Behind the front panel of a 48 V battery pack, each output stud is joined to a copper bar. This part makes that joint and also loads the springs that clamp the terminal's nylon insulator.

Measure from the underside of the stud's collar, toward the rear. The M10 stud reaches back 33 mm, and its first 12 mm are plain, 10 mm in diameter. Around it are nylon parts with 14 mm bores, up to 16 mm, then a washer with a 14 mm bore, up to 17 mm. Two disc springs follow, 28 mm outside and 14.2 mm inside, set face to face. Free, they are 3.6 mm high together; at 2.5 mm they press with the 0.7 kN that we want.

The bar's front face lies at 47 mm. An M10 bolt holds it and reaches 9.8 mm forward of that face.

The part must carry 150 A from the collar to the bar, without relying on nylon for contact pressure. It is tightened with 20 N m from behind the panel. The next stud is 35 mm away. Dry room; 800 pieces a year.

Nylon creeps, so a joint clamped through it would loosen and heat up. This pillar therefore has a neck that runs through the nylon and butts on the stud's collar, metal on metal.

The neck is 19.5 mm long. When it bottoms, 2.5 mm are left for the disc springs, so their 0.7 kN depends on this length and not on the tightening torque. It is 13.8 mm in diameter to pass the 14 mm bores, and bored 10.2 mm to clear the stud. The remaining 68 mm² carry 150 A at 2.2 A/mm².

The body is a hexagon 17 mm across flats. A spanner can put 20 N m on it, and its chamfered end face, 16.3 mm across, still supports the springs' inner edges. It is 27.5 mm long, which brings the bar to its place. An M10 thread runs right through: the stud takes 13.5 mm and the bolt 9.8 mm, and 4.2 mm between them keep them from meeting.

It is turned from brass hexagon bar, tapped, and tinned for the contact faces.

CAD program (OpenSCAD, mm):

```openscad
// Terminal pillar. Long nut that carries the bar. 20 Nm draw its neck against the stud's collar: that face passes the current and holds the stud against turning
// z = 0 is the front end of the hexagon body, 19.5 behind the underside of the collar; z points to the rear

$fn = 96;
eps = 0.01;

// bearing face and corners as parts of the flats; degrees
HEX_FACE = 0.96;
HEX_CORNERS = 1.16;
HEX_CHAMFER = 30;
PANEL_T = 2;
TERMINAL_D = 10;
INSULATOR_BORE = 14;
COLLAR_Z = 6;
BACKER_T = 6;
BRACE_T = 2;
DISC = [14.2, 28, 0.8];
DISC_RISE = 0.45;
DISC_SEAT = [14, 20, 1];
DISC_H = DISC[2] + DISC_RISE;
PILLAR_AF = 17;
PILLAR_L = 27.5;  // stud and bolt end 4 apart in it
PILLAR_DEPTH = BRACE_T + BACKER_T + DISC_SEAT[2] + 2 * DISC_H;
// the pillar's neck reaches through the bushing to the collar
NECK_D = INSULATOR_BORE - 0.2;
NECK_BORE = 10.2;
NECK_L = PILLAR_DEPTH + PANEL_T + COLLAR_Z;

// A hexagon prism on z = 0 with chamfered corners.
module hexagon(flats, height) {
    inner = HEX_FACE * flats / 2;
    outer = HEX_CORNERS * flats / 2;
    slope = (outer - inner) * tan(HEX_CHAMFER);
    intersection() {
        cylinder(r = flats / 2 / cos(30), h = height, $fn = 6);
        rotate_extrude()
            polygon([[0, 0], [inner, 0], [outer, slope], [outer, height - slope], [inner, height], [0, height]]);
    }
}

module pillar() {
    difference() {
        union() {
            hexagon(PILLAR_AF, PILLAR_L);
            translate([0, 0, -NECK_L])
                cylinder(d = NECK_D, h = NECK_L + eps);
        }
        translate([0, 0, -NECK_L - eps])
            cylinder(d = TERMINAL_D, h = NECK_L + PILLAR_L + 2 * eps);
        translate([0, 0, -NECK_L - eps])
            cylinder(d = NECK_BORE, h = NECK_L + eps);
    }
}

pillar();
```
